This jaw grips the lower edge of a phone, up to 10 mm thick, on a drone's remote, and when stowed it closes the mouth from which the holder comes. Measured from the middle of the remote's lower edge, z into the remote and y back from its face, the mouth is 95.1 mm wide and runs from y = 3.55 to 21.8, and the edge itself rises by 3.5 degrees to either side; the carrier's two rails end at z = 10, x = 43.2 and -43.2, with the phone's back lying on them at y = 15.2. Two 2.2 mm screws at those x and y = 19 pull the jaw toward the remote with 5 N each at most, their tips 4.6 mm from the datum. A finger must be able to draw it out through a notch 19 mm wide at the back, and 200,000 are made a year.

Stowed, the jaw is part of the remote's outline, so its sole follows the 3.5 degree rise of the lower edge. It is 94.8 mm wide, which leaves 0.15 mm at each end of the mouth.

The phone stands in a groove about 10.1 mm wide and 2.8 mm deep, between two lips. The front lip is 1.3 mm thick. The groove's back lies level with the rails, so the phone rests flat on both.

A solid bar of 18 mm depth would sink and warp. It is cored from above to a sole of 1.4 mm, and narrow ribs and the solid ends carry the phone's edge. One ABS moulding without slides does it.

At each end a block is left standing up to z = 10, where it meets the rail. A 1.75 mm hole, 6 mm deep, takes the screw's thread there and stops about 1 mm above the sole. In the middle the sole runs on to the back as a tab 17.2 mm wide for the finger.

The model, in build123d:

```python
"""Phone jaw. Z runs up into the remote, Y toward its back. The phone's edge stands on ribs between two lips."""

import math
from build123d import *

SLOPE, RIB_SLOPE, SHUT_SLOPE = (math.tan(math.radians(a)) for a in (1, 0.6, 4))  # draft of walls; of ribs, bosses and bores; of notches, where steel shuts on steel
PILOT = {1.4: 1.1, 1.7: 1.35, 2.2: 1.75}  # thread-forming screws
REMOTE_ROCK = 3.5
REMOTE_BACK = -31.5
BACK_WALL = 1.3  # the remote's back shell and its battery door
TRACK_X = 43.2
TRACK_Y0 = 10
TRACK_Z0 = -21.7
TRACK_Z1 = -15.2
JAW_X, JAW_FRONT, JAW_SEAT, JAW_LIP, JAW_WALL, JAW_TAB = 47.4, -3.7, 5, 7.8, 1.4, 8.6
GUIDE_Z = -19
GUIDE_L = 60
GUIDE_HEAD_Y = 64.6


def rect(x0, x1, y0, y1, r=0):
    (x0, x1), (y0, y1) = sorted((x0, x1)), sorted((y0, y1))
    return [(x0, y0, r), (x1, y0, r), (x1, y1, r), (x0, y1, r)]


def bends(corners):
    """Each corner of a closed outline with the ways into and out of it, and the angle through which it turns."""
    points = [Vector(x, y) for x, y, _ in corners]
    for before, p, after, corner in zip(points[-1:] + points[:-1], points, points[1:] + points[:1], corners):
        u, v = (p - before).normalized(), (after - p).normalized()
        yield p, u, v, math.atan2(u.cross(v).Z, u.dot(v)), corner[2]


def inside(corners, by):
    """The anticlockwise outline (x, y, corner radius) moved inward."""
    out = []
    for p, u, v, turn, r in bends(corners):
        q = p + Vector(0, 0, 1).cross(u + v).normalized() * (by / math.cos(turn / 2))
        out.append((q.X, q.Y, r and max(r - by * math.copysign(1, turn), 0.15)))
    return out


def ring(corners, z=0):
    """The outline as a wire of lines and arcs at height z."""
    arcs, up = [], Vector(0, 0, z)
    for p, u, v, turn, r in bends(corners):
        reach = r * abs(math.tan(turn / 2))
        crest = p + (v - u).normalized() * (r / math.cos(turn / 2) - r) if r else p
        arcs.append((p - u * reach + up, crest + up, p + v * reach + up, r))
    edges = []
    for (start, crest, end, r), following in zip(arcs, arcs[1:] + arcs[:1]):
        edges += [Edge.make_three_point_arc(start, crest, end)] if r else []
        edges.append(Edge.make_line(end, following[0]))
    return Wire(edges)


def stack(corners, *levels):
    """A body through the outline at levels (z, inset)."""
    return Solid.make_loft([ring(inside(corners, by), z) for z, by in sorted(levels)], ruled=True)


def drafted(corners, z0, z1, by=0, slope=SLOPE):
    """The outline at z0, narrowing toward z1."""
    return stack(corners, (z0, by), (z1, by + abs(z1 - z0) * slope))


def prism(corners, z0, z1, plane=Plane.XY):
    return Solid.extrude(plane * Face(ring(corners, z0)), plane.z_dir * (z1 - z0))


def end_view(points, y0, y1):
    """A profile (x, z) drawn along y."""
    return prism([(x, z, 0) for x, z in points], -y1, -y0, Plane.XZ)


def turned(profile):
    """A profile (r, z) revolved about z."""
    return Solid.revolve(Plane.XZ * Face(ring([(*p, 0)[:3] for p in profile])), 360, Axis.Z)


def pilot(x, y, z0, z1, size):
    """The hole for a thread-forming screw that enters at z0, with its lead-in; it grips, so it has no draft."""
    r, way = PILOT[size] / 2, math.copysign(1, z1 - z0)
    return turned([(0, z0 - way * 0.01), (r + 0.2, z0 - way * 0.01), (r, z0 + way * 0.25), (r, z1), (0, z1)]).moved(Pos(x, y))


def pair(x, y):
    return [(x, y), (-x, y)]


def cut(*tools):
    add(list(tools), mode=Mode.SUBTRACT)


DOOR_Z = REMOTE_BACK + BACK_WALL


def under_jaw(lift=0.0):
    """What lies under the jaw's sole, which follows the remote's lower edge."""
    low, rise = 0.35 + lift, 90 * math.tan(math.radians(REMOTE_ROCK))
    return end_view([(-90, -40), (90, -40), (90, low + rise), (0, low), (-90, low + rise)], -30, 70)


front, slot, back, boss = -JAW_FRONT, -TRACK_Z1, -TRACK_Z0, TRACK_X - 2.8
with BuildPart() as jaw:
    add(drafted(rect(-JAW_X, JAW_X, front, back), 0, TRACK_Y0, -0.03, RIB_SLOPE))
    add(drafted(rect(-JAW_TAB, JAW_TAB, back - 3, -DOOR_Z - 1, 1.5), 0, JAW_LIP))
    cut(under_jaw(), prism(rect(-60, 60, 0, slot), JAW_LIP, 12), prism(rect(-boss, boss, 0, 40), JAW_LIP, 12))
    cut(drafted(rect(-60, 60, front + 1.3, slot + 0.08), 12, JAW_SEAT, slope=RIB_SLOPE))
    pockets = [rect(x0, x1, front + 1.4, slot - 0.05) for x0, x1 in ((-36, -13), (-11.8, 11.8), (13, 36))] + [rect(-boss, boss, slot + 1.3, 40)]
    cut(*(drafted(plan, JAW_LIP, 0, slope=RIB_SLOPE) - under_jaw(JAW_WALL) for plan in pockets))
    cut(*(pilot(x, y, TRACK_Y0, GUIDE_HEAD_Y - GUIDE_L - 0.6, 2.2) for x, y in pair(TRACK_X, -GUIDE_Z)))

result = jaw.part
```
